- The fixed track of a roller pump: ten rollers squeeze a silicone hose, 2.4 x 4 mm, against it. It swings open for a new hose.
- Datum: rotor axis at the platform's top; y to the rear.
- The rollers' outer circle has a radius of 22.35; the rotor's is 22.5. The hose runs at z = 10, leaves the rotor on both sides and goes rearwards to barbs at (±29.8, 19). Two walls of 0.8 mm need a gap of 1.15 as drawn; the hose's push takes up the play and opens it to 1.25.
- It turns on a 5.97 mm post at (-38, 2), whose head is at z = 19.2. A removable pin of the same size locks it at (35, 4).
- The hose pushes it forwards with 46 N.
- A handle stands on top, with M3 threads at (-28, -39.5) and (-28, -30.5), screwed from below.
- A 14 x 5 mm tag shows the hose's size.
- 100 a year.

Rollers at 22.35 mm plus the 1.15 mm gap give a track of 23.5 mm radius. It wraps 140 degrees, so with rollers every 36 degrees at least three hold the hose shut. Beyond the track the mouth opens by 5 degrees on each side, and the hose runs free to its barbs.

I mill it from acetal plate. It's smooth against silicone, needs no coating, and 46 N is little for 23 mm of material in front of the track. The track is finished in one pass, because a step there would wear the hose.

The block is 85 x 57 mm and 19 mm high, which leaves 0.2 mm under the post's head for swinging. The holes for post and pin are 6.1 mm. The handle's screws sit in counterbores underneath, so the shoe lies flat. Two grooves along the front and left sides give the fingers a grip; they fade to 0.1 mm deep at the rounded corner between. A shallow slot on top is for the tag. At the tag's own 14 x 5 mm it would leave no play, so it's 14.2 x 5.2 mm, which gives 0.1 mm all round. I ask for a tag with round ends like the slot's, because square corners wouldn't enter.

The part in build123d (millimetres):

```python
"""Pump shoe. The rollers squeeze the hose against its track. Origin: on the rotor's axis, in the underside."""

import math
from build123d import *

CLEARANCE = {2: 2.4, 2.5: 2.9, 3: 3.4, 4: 4.5, 5: 5.5}
PUMP_AT = (170, 52)
SHOE_X, SHOE_Y, SHOE_H, SHOE_CORNER, TRACK_R, WRAP = (126, 211), (5, 62), 19, 10, 23.5, 140
MOUTH_FLARE = 5  # degrees; the shoe's mouth opens towards the barbs
SHOE_GROOVES, SHOE_GROOVE_X, SHOE_GROOVE_Y, SHOE_GROOVE_W, SHOE_GROOVE_DEPTH = (6, 13), 158, 40, 3, 3
SHOE_WINDOW = (198, 14, 14.2, 5.2, 2)  # x, y, length, width, depth; 0.1 clear all round a 14 x 5 tag with round ends
POST_AT = (132, 54)
LOCK_AT = (205, 56)
SHANK_D = 6
HANDLE_AT = (142, 17)
HANDLE_L = 18
DOWN = (0, 0, -1)
BELOW = (Align.CENTER, Align.CENTER, Align.MAX)
SIDES = (-1, 1)


def on(points, way):
    """A place at each point, with its z along the way."""
    return [Plane(origin=p, z_dir=way).location for p in points]


def holes(points, way, d, depth):
    """Flat-bottomed or through holes in the face that looks along the way."""
    with Locations(*on(points, way)):
        Cylinder(d / 2, depth, align=BELOW, mode=Mode.SUBTRACT)


def polar(centre, r, angle):
    return centre[0] + r * math.cos(math.radians(angle)), centre[1] + r * math.sin(math.radians(angle))


def less(point, origin):
    return tuple(a - b for a, b in zip(point, origin))


TRACK_ENDS = [(270 + s * WRAP / 2, 270 + s * (WRAP / 2 + 90)) for s in SIDES]  # where the track ends, and the way on from there

(x0, y0), (x1, y1) = (less(corner, PUMP_AT) for corner in zip(SHOE_X, SHOE_Y))
ends = [polar((0, 0), TRACK_R, end) for end, _ in TRACK_ENDS]
mouth = [polar(p, 2 * TRACK_R, way - s * MOUTH_FLARE) for s, p, (_, way) in zip(SIDES, ends, TRACK_ENDS)]
with BuildPart() as shoe:
    with BuildSketch() as outline:
        with Locations((x0, y0)):
            Rectangle(x1 - x0, y1 - y0, align=Align.MIN)
        fillet(outline.vertices().group_by(Axis.Y)[0], SHOE_CORNER)
        Circle(TRACK_R, mode=Mode.SUBTRACT)
        Polygon(ends[0], ends[1], mouth[1], mouth[0], align=None, mode=Mode.SUBTRACT)
        fillet(outline.vertices().group_by(Axis.Y)[-1], 3)
    extrude(amount=SHOE_H)
    with BuildSketch(Plane.XY.offset(SHOE_H)):  # recess for the hose size's tag
        with Locations(less(SHOE_WINDOW[:2], PUMP_AT)):
            SlotOverall(*SHOE_WINDOW[2:4])
    extrude(amount=-SHOE_WINDOW[4], mode=Mode.SUBTRACT)
    with BuildSketch(Plane.XZ.offset(-y0)):  # finger grooves
        with Locations(*[(x0, z) for z in SHOE_GROOVES]):
            SlotOverall(2 * (SHOE_GROOVE_X - SHOE_X[0]), SHOE_GROOVE_W)
    extrude(amount=-SHOE_GROOVE_DEPTH, mode=Mode.SUBTRACT)
    with BuildSketch(Plane.YZ.offset(x0)):  # and along the left side; they fade to 0.1 mm deep at the rounded corner
        with Locations(*[(y0, z) for z in SHOE_GROOVES]):
            SlotOverall(2 * (SHOE_GROOVE_Y - SHOE_Y[0]), SHOE_GROOVE_W)
    extrude(amount=SHOE_GROOVE_DEPTH, mode=Mode.SUBTRACT)
    holes([(*less(p, PUMP_AT), 0) for p in (POST_AT, LOCK_AT)], DOWN, SHANK_D + 0.1, SHOE_H)
    handle = [(*less(HANDLE_AT, (PUMP_AT[0], PUMP_AT[1] + s * HANDLE_L / 4)), 0) for s in SIDES]
    holes(handle, DOWN, CLEARANCE[3], SHOE_H)
    holes(handle, DOWN, 6, 5)

result = shoe.part
```
